Behind the windings of a 200 V servo motor lies a ring-shaped circuit board, 77.6 mm outside, 44.8 inside and 1.6 thick, with bare solder joints near 24 and between 34 and 37 mm radius. This part keeps those joints, which stand up to 1.0 mm above the board's rear face, from the earthed metal round them: a housing bore of 80 mm, a bearing hub up to 41.5 mm across that reaches into the ring, and the faced end of a casting 3.4 mm behind the board. It stays in place for the motor's life near 100 °C; 20,000 a year.

The joints face metal on three sides, so the cover is a channel bent round into a ring: a 1 mm roof and two skirts. The skirts reach 4 mm forward of the board's rear face, past its front edge, so a spark would have to go round them.

The outside is 79.8, inside the 80 bore, and the inside 42.6, clear of the hub. With skirts 0.9 thick that leaves about 0.15 to the board's edges. A rib at 28 mm radius stands on the board in the free band between the inner and outer joints. It holds the roof 1.2 above the board, over the tallest joint, and takes the glue. The roof's back is then 2.2 behind the board, 1.2 short of the casting.

I mould it in flame-retardant polyamide 6 with 30% glass, as it touches live parts and stays warm. The skirts taper 0.6° so that the piece leaves the mould.

The part in FreeCAD (millimetres):

```python
"""Ring cover. Keeps the live joints from housing and bracket; z = 0 is the connection ring's rear face, on which its rib stands."""

import math
import FreeCAD as App
import Part
from FreeCAD import Vector

COVER_D, COVER_BORE, COVER_RIB_R, COVER_WALL, COVER_T, COVER_ROOM, COVER_SKIRT = 79.8, 42.6, 28, 0.9, 1, 1.2, 4  # over the ring's solder joints


def lean(height, angle):
    return height * math.tan(math.radians(angle))


def half_section(*corners):
    """A face through corners (radius, z) or (radius, z, fillet radius), to revolve about z."""
    points = [Vector(corner[0], 0, corner[1]) for corner in corners]
    starts, ends, arcs = [], [], []
    for i, corner in enumerate(corners):
        point = points[i]
        start = end = point
        if len(corner) == 3:
            radius = corner[2]
            back = (points[i - 1] - point).normalize()
            ahead = (points[(i + 1) % len(points)] - point).normalize()
            half = back.getAngle(ahead) / 2
            start = point + back * (radius / math.tan(half))
            end = point + ahead * (radius / math.tan(half))
            middle = point + (back + ahead).normalize() * (radius / math.sin(half) - radius)
            arcs.append(Part.Arc(start, middle, end).toShape())
        else:
            arcs.append(None)
        starts.append(start)
        ends.append(end)
    edges = []
    for i, arc in enumerate(arcs):
        if arc:
            edges.append(arc)
        edges.append(Part.LineSegment(ends[i], starts[(i + 1) % len(starts)]).toShape())
    return Part.Face(Part.Wire(edges))


outer, inner, top = COVER_D / 2, COVER_BORE / 2, COVER_ROOM + COVER_T
slope = lean(COVER_SKIRT + top, 0.6)
section = half_section((inner, -COVER_SKIRT), (inner + COVER_WALL, -COVER_SKIRT), (inner + COVER_WALL + slope, COVER_ROOM, 0.3),
                       (COVER_RIB_R, COVER_ROOM, 0.3), (COVER_RIB_R, 0), (COVER_RIB_R + COVER_WALL, 0), (COVER_RIB_R + COVER_WALL, COVER_ROOM, 0.3),
                       (outer - COVER_WALL - slope, COVER_ROOM, 0.3), (outer - COVER_WALL, -COVER_SKIRT), (outer, -COVER_SKIRT), (outer - slope, top, 0.8), (inner + slope, top, 0.8))
cover = section.revolve(Vector(0, 0, 0), Vector(0, 0, 1), 360)

result = cover
Part.show(result)
```
